- Function: holds the top bearings of a vertical ball screw, and gives the holding brake below a face to grip on.
- Datum: the screw's axis and the underside of an 8 mm plate above.
- Bearings: two angular-contact, 8 × 22 × 7, stacked. The top 1.7 mm sits in a recess of the plate, which must clamp their outer rings.
- Plate: 4.5 mm holes on a 17 mm radius at 60°, 180° and 300°.
- Brake: its friction disc, 41 mm across, bears on a face 15.3 mm below the plate. Its M3 screws come from below on a 24 mm radius at 0°, 120° and 240°, and reach 6 mm past that face.
- Loads: 226 N along the screw; 1 N m of braking.
- A cover's side stands 28.8 mm from the axis.
- Yearly need: 200.

Two jobs meet in this ring: a bearing seat, and a brake face that rubs. The second rules out aluminium, so it is C45, turned and bored from bar, 56 mm across and 15 mm high.

The 22 mm bore is 12 mm deep. With 1.7 mm of the 14 mm pair in the plate, a gap of 0.3 mm stays between plate and housing. The screws therefore clamp the bearings and not the two faces.

The 3 mm floor has an 18 mm opening. It carries the outer rings and clears the turning inner ones. It also takes the whole clamp of the three M4 screws: at 3 N m about 4 kN each, 12 kN in all. That shears it at 12 000/(π × 22 × 3) = 58 MPa, and the 226 N along the screw adds only 1.1 MPa. C45 yields in shear at about 170 MPa, so 3 mm is enough.

Three M4 threads from above and three M3 from below are set 60° apart, so the blind holes pass each other. The M4 holes leave 4 mm of wall to the bore. The outside keeps 0.8 mm from the cover.

The part in build123d (millimetres):

```python
"""Bearing housing. z = 0 is the brake face, 15.3 mm below the plate's underside; z points up, along the screw's axis."""

import math
from build123d import *

def ring(centre, radius, count, start=0):
    turns = [math.radians(start + 360 * k / count) for k in range(count)]
    return [(centre[0] + radius * math.cos(t), centre[1] + radius * math.sin(t)) for t in turns]


def on(face, level, points):
    """Places on a face that looks along +X, -Y and so on, with their z out of it; points give the other two coordinates."""
    k = "XYZ".index(face[1])
    normal = tuple(int(face[0] + "1") * (i == k) for i in range(3))
    return [Plane((*p[:k], level, *p[k:]), x_dir=(0, 1, 0) if k == 0 else (1, 0, 0), z_dir=normal).location for p in points]


PITCH = {3: 0.5, 4: 0.7, 5: 0.8, 6: 1, 8: 1.25, 12: 1.5}
BRAKE_D = 56
HOUSING_HIGH = 15
HOUSING_SEAT = 12
HOUSING_SCREWS = ring((0, 0), 17, 3, 60)
BRAKE_SCREWS = ring((0, 0), 24, 3)
DOWN = (Align.CENTER, Align.CENTER, Align.MAX)
CUT = Mode.SUBTRACT


def outline(plane, corners):
    """A polygon; a third number on a corner is its radius."""
    with BuildSketch(plane) as sketch:
        Polygon(*[c[:2] for c in corners], align=None)
        for u, v, *radius in corners:
            if radius:
                fillet(sketch.vertices().sort_by_distance((u, v, 0))[0], radius[0])
    return sketch.sketch


def turned(*corners):
    """Half section of a round piece, as (diameter, z)."""
    return outline(Plane.XZ, [(d / 2, *rest) for d, *rest in corners])


def drill(places, d, deep):
    with Locations(*places):
        Cylinder(d / 2, deep, align=DOWN, mode=CUT)


def tap(places, size, deep, blind=False):
    """A thread at its major diameter; a blind one has three pitches of core hole under it."""
    drill(places, size, deep)
    if blind:
        drill(places, size - PITCH[size], deep + 3 * PITCH[size])


floor = HOUSING_HIGH - HOUSING_SEAT
with BuildPart() as housing:
    revolve(turned((18, 0), (BRAKE_D - 1, 0), (BRAKE_D, 0.5), (BRAKE_D, HOUSING_HIGH - 0.5), (BRAKE_D - 1, HOUSING_HIGH),
                   (23, HOUSING_HIGH), (22, HOUSING_HIGH - 0.5), (22, floor), (18, floor)), Axis.Z)
    tap(on("+Z", HOUSING_HIGH, HOUSING_SCREWS), 4, 9.5, blind=True)
    tap(on("-Z", 0, BRAKE_SCREWS), 3, 7, blind=True)

result = housing.part
```
